Four upright posts guide the lifting deck of a transporter. This part holds one post's bearings on the frame, and the lowered deck rests on it. Heights count from the top of the 20 mm frame plate.

The post is 60 mm across and runs in two bronze bushes, 70 mm outside and 60 long. The plate has a 94 mm hole and four M10 threads on a 116 mm circle. It stays as welded, up to 3 mrad out of level, so the position must be adjustable by 1 mm. A wall stands 82 mm from the post's axis.

The deck comes to rest at +191 with up to 23 kN, of which 7 are the lift's own downward pull. At the top of the stroke, a catch disc on the post rises to −52 and must not touch. Braking can put 7.6 kN sideways on the post at +403. The bushes need grease from an M6 nipple. Eighty a year.

Side load high above the plate asks for bushes far apart, so the housing passes through the plate and uses the height on both sides: from −49 to +191. The bush centres come to lie 176 mm apart. The lower end stops 3 mm short of the catch disc.

It is turned from S355 hollow bar. The body is 90 mm across, with a 70 mm seat at each end and a 64 mm bore between them that holds grease. An M6 hole at +111 feeds that space.

The flange is 140 mm across and 24 thick, and clears the wall by 12. Its 12 mm holes give each M10 screw 1 mm of play all round, so the housing can settle to its post before tightening. Braking in the worst direction pulls about 15 kN on one screw. The top face is the deck's rest, and sees about 11 MPa.

CAD program (CadQuery, mm):

```python
"""Guide housing. Z is the height above the floor; the top of the frame plate, the brief's zero, is at 474."""

import cadquery as cq

PAD = 20
MODULE_TOP = 454
DECK_LOW = 865
STROKE = 200
GUIDE_LOW = 425
GUIDE_HOUSING_D, GUIDE_FLANGE_D, GUIDE_FLANGE, GUIDE_BOLT_CIRCLE, GUIDE_BOLT_HOLE, GUIDE_BORE = 90, 140, 24, 116, 12, 64
BUSH_D = 70
BUSH_LONG = 60
GREASE_HEIGHT = 585
PAD_TOP = MODULE_TOP + PAD


def half_section(*points):
    """The (radius, z) outline of a turned piece."""
    return cq.Workplane("XZ").polyline(points).close()


REST = DECK_LOW - STROKE
GUIDE_OUTSIDE = [(GUIDE_HOUSING_D / 2 - 1, REST), (GUIDE_HOUSING_D / 2, REST - 1), (GUIDE_HOUSING_D / 2, PAD_TOP + GUIDE_FLANGE), (GUIDE_FLANGE_D / 2, PAD_TOP + GUIDE_FLANGE),
                 (GUIDE_FLANGE_D / 2, PAD_TOP), (GUIDE_HOUSING_D / 2, PAD_TOP), (GUIDE_HOUSING_D / 2, GUIDE_LOW + 1), (GUIDE_HOUSING_D / 2 - 1, GUIDE_LOW)]
BUSH_SEAT = BUSH_LONG + 2


def make_guide_housing():
    """Its top is the deck's lower rest, and the room between the bushes is packed with grease.

    Its screws have 1 of play each way, and are tightened last, at half stroke: a frame plate 3 mrad out of level then shifts the post's top by 0.3 at either end of the stroke, of the 0.5 that it can float in the deck."""
    seat = lambda end, way: [(BUSH_D / 2 + 1, end), (BUSH_D / 2, end + way), (BUSH_D / 2, end + way * BUSH_SEAT), (GUIDE_BORE / 2, end + way * BUSH_SEAT)]
    housing = half_section(*GUIDE_OUTSIDE, *seat(GUIDE_LOW, 1), *reversed(seat(REST, -1))).revolve(360, (0, 0), (0, 1))
    bolt_holes = (
        cq.Workplane("XY", origin=(0, 0, PAD_TOP))
        .polarArray(GUIDE_BOLT_CIRCLE / 2, 45, 360, 4)
        .circle(GUIDE_BOLT_HOLE / 2)
        .extrude(GUIDE_FLANGE)
    )
    grease_hole = cq.Workplane("XZ", origin=(0, 0, GREASE_HEIGHT)).circle(3).extrude(GUIDE_HOUSING_D / 2)
    return housing.cut(bolt_holes).cut(grease_hole)


result = make_guide_housing()
```
